The two main pivots of a backhoe arm each turn on a fixed pin. This part carries one end of such a pin in an 8 mm side plate.

- The pin is 31.7 mm in diameter. It must neither turn nor slide in this part, yet come out with hand tools after years in mud.
- Inboard, a bearing tube turns 1 mm from the side plate's inner face, so nothing may stand proud of that face.
- Outboard, 60 mm is free, measured from the same face.
- Each end of the pin brings up to 31 kN across its axis, in changing directions.
- The side plate gets hot when the arm is welded, and moves a little.
- Two pivots with two ends each: 1,600 a year.

On the bare 8 mm plate, 31 kN would bear on the pin's seat with 121 MPa and soon hammer it oval. A boss 40 mm long brings that down to 24 MPa.

I turn it from weldable S355 bar, 55 mm outside and 32 mm in the bore. The 0.3 mm of play lets the pin in after welding has pulled things slightly. The boss starts flush with the plate's inner face, passes through the plate and stands 32 mm out, where there is room for the weld.

An 8.5 mm hole crosses it 12 mm from the outer end. An M8 bolt through boss and pin stops both turning and sliding, and comes out with two spanners. The hole is drilled in a jig so that it meets the one in the pin. The outside edges of both ends have small chamfers.

The model, in FreeCAD:

```python
"""Main boss."""

import FreeCAD as App
import Part
from FreeCAD import Vector

main_d = 32
main_boss_d = 55
main_boss_len = 40
cross_d, cross_in = 8.5, 12  # cross bolts, from the end of a boss

cross_hole = Part.makeCylinder(
    cross_d / 2,
    2 * main_boss_d,
    Vector(-main_boss_d, 0, main_boss_len - cross_in),
    Vector(1, 0, 0),
)

boss = Part.makeCylinder(main_boss_d / 2, main_boss_len)
rims = [e for e in boss.Edges if isinstance(e.Curve, Part.Circle)]
boss = boss.makeChamfer(1, rims)

bore = Part.makeCylinder(main_d / 2, main_boss_len + 2, Vector(0, 0, -1))
result = boss.cut(bore).cut(cross_hole)

Part.show(result)
```
